Beginners fly this quadcopter into walls and curtains, so each side needs a cover over its two propellers that goes on and off by hand; 200,000 a year, with one shape for both sides if turned half round. In mm from midway between the two rotor axes, z from the ground and +y toward the body, the axes are at x ±48.5, the duct lips have radius 45.5 and their top, flat from radius 44.6 to 45.2, at z 28.5, and the 75 mm propellers end at z 28.5 at the hub and at about 27 at the outer ends of the blades. Between the ducts a web of the frame, with a crease that stands above the lips, ends at y -0.5. Each lip has three lugs, 6.4 wide, reaching radius 45.4 with undersides at z 26.2, at 151, 241 and 331 degrees from +x on the duct at x -48.5 and mirrored on the other, while the body's cheek stands at y 41.9 beside the front duct, which is either one, and a side knock of 18 N may arrive here first.

Hooks that are sprung over lugs again and again call for polypropylene, moulded in one piece for both ducts.

A rim rests on each lip at the feet of the bars and stands 2 mm out beyond it, so it meets a side knock first. The hooks' shanks, 0.1 mm outside the lip, pass the knock into it; where the rim bends in between them, a wall meets the lip itself after 2 mm. The rim can't be a full circle: the lip reaches y 45.5 and the cheek starts at 41.9, so the rim is open toward the body. Over each duct four bars, 1.8 mm wide, and a ring 44 mm across form a dome up to z 39.8. Its underside clears the hub by 9.5 mm and the outer ends of the blades by about 4 mm.

Each hook reaches 0.7 mm under its lug. Keys on both sides, 0.15 mm from the lug, stop the guard from sliding round off its hooks. A window above each hook lets the mould form it with a straight pull. An arched bridge joins the halves at the waist.

The part in build123d (millimetres):

```python
"""Guard."""

import functools
from math import cos, hypot, radians, sin, tan
from build123d import *

DRAFT = 1
GAP = 0.1
SIDES = (-1, 1)
ROTOR_X, ROTOR_Y = 48.5, 62.5
LIP_R = 45.5
LIP_FLAT = 0.9
LIP_Z = 28.5
LUG_ANGLES, LUG_W, LUG_Z = (151, 241, 331), 6.4, 26.2  # on the duct at x -48.5
GUARD_R, GUARD_RIM_R, GUARD_RING_R, BAR_W = 47.5, 45.3, 21.3, 1.8
DOME = [(3, 39.8), (10, 39.2), (21.3, 36.8), (34, 33.4), (44, 30.8), (50, 29.9)]  # radius, top
BARS = [(-1.2, 137.5), (-6.6, 220.5), (-3.6, 320.5), (-1.7, 360)]  # where each crosses the y axis, and its direction
CROTCHES = (4.2, 4, 2.2, 5)
BRIDGE_Y, CLIP_W, HOOK = 82, 9, 0.7
KEY_W, KEY_TOP, KEY_PLAY = 0.9, 27.1, 0.15  # each hook has a key at both sides of its lug


def lean(height, angle=DRAFT):
    return height * tan(radians(angle))


def polar(r, angle):
    return r * cos(radians(angle)), r * sin(radians(angle))


def prism(points, z0, z1, taper=0, radius=0):
    """An outline at z0, carried to z1 and narrowing by taper."""
    with BuildPart() as part:
        with BuildSketch(Plane.XY.offset(z0)) as outline:
            area = sum(a[0] * b[1] - b[0] * a[1] for a, b in zip(points, [*points[1:], points[0]]))
            Polygon(*(points if area > 0 else points[::-1]), align=None)
            if radius:
                fillet(outline.vertices(), radius)
        extrude(amount=z1 - z0, taper=taper)
    return part.part


def block(x0, x1, y0, y1, z0, z1, taper=0, radius=0):
    """A rectangle at z0, carried to z1 and narrowing by taper."""
    if not taper:
        return prism([(x0, y0), (x1, y0), (x1, y1), (x0, y1)], z0, z1, 0, radius)
    less = lean(abs(z1 - z0), taper)
    with BuildPart() as part:
        for z, inset in ((z0, 0), (z1, less)):
            with BuildSketch(Plane.XY.offset(z)) as outline:
                with Locations(((x0 + x1) / 2, (y0 + y1) / 2)):
                    Rectangle(abs(x1 - x0) - 2 * inset, abs(y1 - y0) - 2 * inset)
                if radius:
                    fillet(outline.vertices(), radius - inset)
        loft(ruled=True)
    return part.part


def turned(points, arc=360):
    """A profile of (radius, z) turned about z."""
    with BuildPart() as part:
        with BuildSketch(Plane.XZ):
            Polygon(*points, align=None)
        revolve(axis=Axis.Z, revolution_arc=arc)
    return part.part


def post(d, z0, z1, taper=0, at=(0, 0)):
    """A round of diameter d at z0, carried to z1 and narrowing by taper."""
    return Pos(*at) * turned([(0, z0), (d / 2, z0), (d / 2 - lean(abs(z1 - z0), taper), z1), (0, z1)])


def dome(thickness, lift=0.0):
    """The surface that the bars follow, with that thickness under it."""
    crest = [(r, z + lift) for r, z in DOME]
    with BuildPart() as part:
        with BuildSketch(Plane.XZ):
            with BuildLine():
                Spline(*crest, tangents=((1, 0), (1, -0.1)))
                Spline(*[(r, z - thickness) for r, z in crest], tangents=((1, 0), (1, -0.1)))
                (r0, z0), (r1, z1) = crest[0], crest[-1]
                Polyline((r0, z0), (0, z0), (0, z0 - thickness), (r0, z0 - thickness))
                Line((r1, z1), (r1, z1 - thickness))
            make_face()
        revolve(axis=Axis.Z)
    return part.part


def opening(first, second, radius):
    """The wedge between two neighbouring bars."""
    (y0, a0), (y1, a1) = first, second
    d0, d1 = Vector(*polar(1, a0)), Vector(*polar(1, a1))
    p0, p1 = Vector(0, y0) + Vector(*polar(BAR_W / 2, a0 + 90)), Vector(0, y1) + Vector(*polar(BAR_W / 2, a1 - 90))
    apex = p0 + d0 * ((p1 - p0).cross(d1).Z / d0.cross(d1).Z)
    with BuildSketch() as wedge:
        Polygon(apex, apex + d0 * 70, apex + (d0 + d1).normalized() * 110, apex + d1 * 70, align=None)
        fillet(wedge.vertices().sort_by_distance(apex)[0], radius)
    return wedge.sketch


def clip_window():
    """The room over a hook, through which the mould forms it."""
    x0, x1 = LIP_R - HOOK - 1, LIP_R + GAP
    with BuildPart() as part:
        for z, more in ((LUG_Z - GAP, 0), (LIP_Z + 1, 0.05), (LIP_Z + 4, 1)):
            with BuildSketch(Plane.XY.offset(z)):
                with Locations(((x0 + x1) / 2, 0)):
                    Rectangle(x1 - x0 + 2 * more, CLIP_W + 1.2 + 2 * more)
        loft(ruled=True)
    return part.part


@functools.cache
def make_guard():
    """The guard for either side, about the point midway between its two rotor axes, with z from the ground."""
    with BuildSketch() as plan:
        Circle(GUARD_R)
        add(opening(BARS[3], BARS[0], CROTCHES[3]), mode=Mode.SUBTRACT)
        fillet(plan.vertices().sort_by(Axis.Y)[-1], 0.8)
        for k in range(3):
            with BuildSketch(mode=Mode.SUBTRACT) as hole:
                add(opening(BARS[k], BARS[k + 1], CROTCHES[k]))
                Circle(GUARD_RIM_R, mode=Mode.INTERSECT)
                fillet([v for v in hole.vertices() if abs(hypot(v.X, v.Y) - GUARD_RIM_R) < 0.01], 2.5)
        with BuildSketch():
            Circle(GUARD_RING_R + BAR_W / 2)
            Circle(GUARD_RING_R - BAR_W / 2, mode=Mode.SUBTRACT)
        fillet([v for v in plan.vertices() if abs(abs(hypot(v.X, v.Y) - GUARD_RING_R) - BAR_W / 2) < 0.01], 0.6)
    inner, outer, key = LIP_R + GAP, GUARD_R - 0.3, LUG_W / 2 + KEY_PLAY
    with BuildPart() as clip:
        with BuildSketch(Plane.XZ):
            Polygon((inner, LIP_Z + 0.8), (inner, LUG_Z - GAP), (inner - HOOK - 0.2, LUG_Z - GAP), (inner - HOOK - 0.2, LUG_Z - 0.5),
                    (inner + 0.1, LUG_Z - 1.4), (outer - 0.4, LUG_Z - 1.4), (outer, LIP_Z + 0.8), align=None)
        extrude(amount=CLIP_W / 2, both=True)
        add(block(40, 52, -CLIP_W / 2, CLIP_W / 2, LIP_Z + 1, LUG_Z - 2, 4), mode=Mode.INTERSECT)
    with BuildPart() as half:
        extrude(Pos(0, 0, LIP_Z) * plan.sketch, amount=15)
        add(dome(1.8), mode=Mode.INTERSECT)
        crown = Shell(half.faces().filter_by(lambda f: f.normal_at().Z > 0.5))
        fillet([e for e in crown.edges() if sum(e in f.edges() for f in crown.faces()) == 1], 0.5)
        with BuildSketch(Plane.XY.offset(LIP_Z)):  # the rim's land on the duct lip
            add(plan.sketch)
            Circle(LIP_R - LIP_FLAT, mode=Mode.SUBTRACT)
        extrude(amount=0.7)
        with PolarLocations(0, len(LUG_ANGLES), LUG_ANGLES[0], 270):
            add(clip.part)
            add(clip_window(), mode=Mode.SUBTRACT)
            add([block(inner - HOOK - 0.2, inner + 0.4, side * key, side * (key + KEY_W), LUG_Z - GAP, KEY_TOP, 2) for side in SIDES])  # so the guard cannot slide off its hooks
    end = ROTOR_Y - BRIDGE_Y
    with BuildPart() as guard:
        with BuildSketch(Plane.XZ.offset(-BARS[3][0] - BAR_W / 2)):  # arched bridge at the waist
            with BuildLine():
                ThreePointArc((-9, LIP_Z + 0.9), (0, LIP_Z + 2.3), (9, LIP_Z + 0.9))
                Polyline((9, LIP_Z + 0.9), (9, LIP_Z), (-9, LIP_Z), (-9, LIP_Z + 0.9))
            make_face()
        extrude(amount=BRIDGE_Y - ROTOR_Y + BARS[3][0] + BAR_W / 2 + 3)
        add([post(2 * GUARD_R - 2, LIP_Z, 40, 0, (side * ROTOR_X, 0)) for side in SIDES], mode=Mode.SUBTRACT)
        add(block(-6.2, 6.2, end, end - 12, LIP_Z, 40, 0, 3.5), mode=Mode.SUBTRACT)
        add(Pos(-ROTOR_X, 0) * half.part)
        add((Pos(-ROTOR_X, 0) * half.part).mirror(Plane.YZ))
    return guard.part


result = make_guard()
```
